- Front right leg of a dining table in the old turned style; 120 a year. The top rests on it, 715 mm above the floor.
- Datum: leg axis at floor level; x outward, y rearward, z up.
- Long apron, shoulder at y = 37.5, centred on x = 17.5: tenon 10 thick, 40 long, z 613 to 695; haunch 10 long above it. Two 10 mm pegs enter 39 mm from the +x face at y = 17.5, z = 628 and 680.
- Drawer rail (60 square, z = 582) and stretcher (42 high, z = 161), shoulders at x = -37.5: twin tenons 10 thick, 40 long, at y = ±15; 40 and 26 high. One 10 mm peg through each pair along y, at x = -17.5, z = 577 and 161.
- Top rail, 20 thick: 14° dovetail, 30 long, 44 wide, dropped in from above.
- Drawer lip closes at y = -37.5.
- Loads: 1,000 N down; 300 N sideways at the foot.

The joints need flat faces and the style needs round ones, so the leg alternates: a ball foot, a square block for the stretcher, a baluster, and a square block for the rails. It is one piece of oak, 75 mm square, with the grain unbroken from foot to top.

The upper block is 205 mm high. Its full flats start 22 mm below the drawer rail. The lower block runs from 96 to 224 mm.

The slimmest high neck is about 50 mm thick and 483 mm up. If this leg takes the whole push, 300 x 483 / 12,300 gives 12 MPa; oak breaks near 90 MPa.

The shape is routed a quarter from each face, and each face's mortises are cut in the same set-up, which keeps upper and lower joints in line. Mortises are 41 mm deep, and their round ends take spare glue. The dovetail socket is rounded below, as its cutter leaves it. The block's corners have 5 mm chamfers.

The model, in FreeCAD:

```python
"""Right front leg."""

import FreeCAD as App
import Part
from FreeCAD import Vector
from math import copysign, cos, radians, sin, sqrt, tan

ORIGIN = Vector(0, 0, 0)
RIGHT = Vector(1, 0, 0)
BACK = Vector(0, 1, 0)
UP = Vector(0, 0, 1)
HEIGHT = 760
TOP_T = 45
LEG_H = HEIGHT - TOP_T
BLOCK, BLOCK_CHAMFER, BLOCK_CORNER_R = 75, 5, 50
FRONT_BLOCK_H = 205
LOWER_BLOCK_ZS = (96, 224)
COLLAR_R, POMMEL_H, POMMEL_R = 35, 20, 21
BELLY_R, BELLY_Z, WAIST_R, WAIST_DROP = 35.5, 305, 27, 138
APRON_SETBACK = 7.5
APRON_T = 25
APRON_OFFSET = BLOCK / 2 - APRON_SETBACK - APRON_T / 2
RAIL_DROP = 133
TOP_RAIL_T = 20
STRETCHER_Z = 161
FIT, GLUE_ROOM, MORTISE_R = 0.2, 1, 5
TENON_T, TENON_L = 10, 40
APRON_TENON_H, RAIL_TENON_H, STRETCHER_TENON_H = 82, 40, 26
HAUNCH_H, HAUNCH_L = 20, 10
APRON_TENON_DROP = HAUNCH_H + APRON_TENON_H / 2
TWINS = (-15, 15)  # centres of twin tenons
DOVETAIL_ANGLE, RAIL_TAIL_W, RAIL_TAIL_L = 14, 44, 30
SOCKET_R = 12.5
TAIL_SLOPE = tan(radians(DOVETAIL_ANGLE))
SOCKET_WAIST_R = SOCKET_R - (RAIL_TAIL_L - MORTISE_R) * TAIL_SLOPE + MORTISE_R / cos(radians(DOVETAIL_ANGLE)) - MORTISE_R
SOCKET_HALF, SOCKET_DROP = RAIL_TAIL_W / 2 - SOCKET_R, TOP_RAIL_T + FIT / 2 - SOCKET_WAIST_R
PEG_D = 10
PEG_INSET = 20
PEG_L = 40
APRON_PEG_DROPS = (35, 87)
RAIL_PEG_DROP = 138
PEG_OFFSET = BLOCK / 2 - PEG_INSET


def leg_outline(block_h):
    """Rises from the floor through (r, z); a third number is the radius of the arc that arrives there, negative in a cove."""
    (low, high), top = LOWER_BLOCK_ZS, LEG_H - block_h
    sweep_r = ((BELLY_R - WAIST_R) ** 2 + (top - WAIST_DROP - BELLY_Z) ** 2) / (2 * (BELLY_R - WAIST_R))
    ball = [(26, 0), (28, 48, 40)]
    ring_and_cove = [(33, 54), (33, 57, 3), (27, 64), (29, 72, -5), (COLLAR_R, 79, 8)]
    lower_block = [(COLLAR_R, low), (BLOCK_CORNER_R, low + POMMEL_H, POMMEL_R), (BLOCK_CORNER_R, high - POMMEL_H), (COLLAR_R, high, POMMEL_R)]
    base = [(34, 237), (32, 238), (30, 243, 8), (27, 248), (28, 256, -6), (31.5, 259), (31.5, 262, 2), (29, 266)]
    vase = [(BELLY_R, BELLY_Z, 120), (WAIST_R, top - WAIST_DROP, sweep_r), (26, top - 110, -80)]
    big_bead = [(28, top - 109), (31, top - 91, 10), (30.5, top - 87), (29, top - 86), (28.5, top - 83), (26, top - 77, -14)]
    small_bead = [(27, top - 52), (30, top - 51), (31, top - 38, 7)]
    neck = [(27, top - 33), (29, top - 20, -9), (31, top - 14, 8), (34, top - 11, 4)]
    upper_block = [(COLLAR_R, top), (BLOCK_CORNER_R, top + POMMEL_H, POMMEL_R), (BLOCK_CORNER_R, LEG_H)]
    points = ball + ring_and_cove + lower_block + base + vase + big_bead + small_bead + neck + upper_block
    points += [(0, LEG_H), (0, 0), points[0]]
    edges = []
    start = Vector(points[0][0], 0, points[0][1])
    for point in points[1:]:
        end = Vector(point[0], 0, point[1])
        if len(point) == 3:
            radius = point[2]
            chord = end - start
            sagitta = abs(radius) - sqrt(radius ** 2 - (chord.Length / 2) ** 2)
            outward = Vector(chord.z, 0, -chord.x).normalize()
            middle = (start + end) * 0.5 + outward * copysign(sagitta, radius)
            edges.append(Part.Arc(start, middle, end).toShape())
        else:
            edges.append(Part.LineSegment(start, end).toShape())
        start = end
    return Part.Face(Part.Wire(edges))


def mortise(width, depth=TENON_L + GLUE_ROOM, thickness=TENON_T):
    """Routed along +x for a tenon that is thick along y and wide along z; the round ends take the spare glue."""
    t, w = thickness + FIT, width + 2 * MORTISE_R
    room = Part.makeBox(depth, t, w, Vector(0, -t / 2, -w / 2))
    return room.makeFillet(MORTISE_R, [e for e in room.Edges if e.BoundBox.XLength > depth / 2])


def apron_mortise(side):
    """Mortise and haunch groove in an upper block's -x face, with peg holes from the y face on that side."""
    haunch = mortise(2 * HAUNCH_H, HAUNCH_L + GLUE_ROOM).translated(Vector(-BLOCK / 2, side * APRON_OFFSET, LEG_H))
    tenon = mortise(APRON_TENON_H).translated(Vector(-BLOCK / 2, side * APRON_OFFSET, LEG_H - APRON_TENON_DROP))
    room = haunch.fuse(tenon).removeSplitter()
    for drop in APRON_PEG_DROPS:
        start = Vector(-PEG_OFFSET, side * BLOCK / 2, LEG_H - drop)
        room = room.fuse(Part.makeCylinder(PEG_D / 2, PEG_L, start, Vector(0, -side, 0)))
    return room


def twin_mortise(width, z, peg_z):
    """Twin mortises in a block's -x face, and the peg hole through both."""
    room = Part.makeCylinder(PEG_D / 2, BLOCK, Vector(-PEG_OFFSET, -BLOCK / 2, peg_z), BACK)
    for y in TWINS:
        room = room.fuse(mortise(width).translated(Vector(-BLOCK / 2, y, z)))
    return room


def half_dovetail(width, length, root_r):
    """The +y half of a tail along +x on a strip of its board, with the router's radius at its root."""
    root = width / 2 - length * TAIL_SLOPE
    strip = width / 2 + 0.75 * root_r
    angle = radians(DOVETAIL_ANGLE)
    half_corner = radians(90 - DOVETAIL_ANGLE) / 2
    reach = root_r / tan(half_corner)  # from the sharp root to the ends of its arc
    arc_start = Vector(reach * cos(angle), root + reach * sin(angle), 0)
    arc_middle = Vector(root_r - root_r * sin(half_corner), root + reach - root_r * cos(half_corner), 0)
    arc_end = Vector(0, root + reach, 0)
    sides = Part.makePolygon([
        arc_end,
        Vector(0, strip, 0),
        Vector(-root_r, strip, 0),
        Vector(-root_r, 0, 0),
        Vector(length, 0, 0),
        Vector(length, width / 2, 0),
        arc_start,
    ])
    return Part.Face(Part.Wire(sides.Edges + [Part.Arc(arc_start, arc_middle, arc_end).toShape()]))


def rail_socket():
    """Along +x and open above; the top rail's tail drops in and sits on its waist."""
    end = Vector(0, SOCKET_HALF, 0)
    # turned to point down
    round_tail = half_dovetail(2 * SOCKET_R, RAIL_TAIL_L, MORTISE_R).rotated(ORIGIN, RIGHT, -90)
    floor = round_tail.translated(-end).extrude(end * 2)
    corner = round_tail.translated(end).revolve(end, RIGHT, 90)
    walls = half_dovetail(RAIL_TAIL_W, RAIL_TAIL_L, MORTISE_R).extrude(UP * SOCKET_DROP)
    return floor.multiFuse([corner, walls, corner.mirror(ORIGIN, BACK), walls.mirror(ORIGIN, BACK)]).removeSplitter()


def leg_blank(block_h):
    """A right-hand leg standing on z = 0, with its lower block mortised for the stretcher."""
    blank = Part.makeBox(BLOCK, BLOCK, LEG_H, Vector(-BLOCK / 2, -BLOCK / 2, 0))
    blank = blank.makeChamfer(BLOCK_CHAMFER, [e for e in blank.Edges if e.BoundBox.ZLength > LEG_H / 2])
    blank = blank.common(leg_outline(block_h).revolve(ORIGIN, UP, 360))
    return blank.cut(twin_mortise(STRETCHER_TENON_H, STRETCHER_Z, STRETCHER_Z))


result = (
    leg_blank(FRONT_BLOCK_H)
    .cut(rail_socket().translated(Vector(-BLOCK / 2, 0, LEG_H - SOCKET_DROP)))
    .cut(apron_mortise(1).rotated(ORIGIN, UP, -90))
    .cut(twin_mortise(RAIL_TENON_H, LEG_H - RAIL_DROP, LEG_H - RAIL_PEG_DROP))
)
Part.show(result)
```
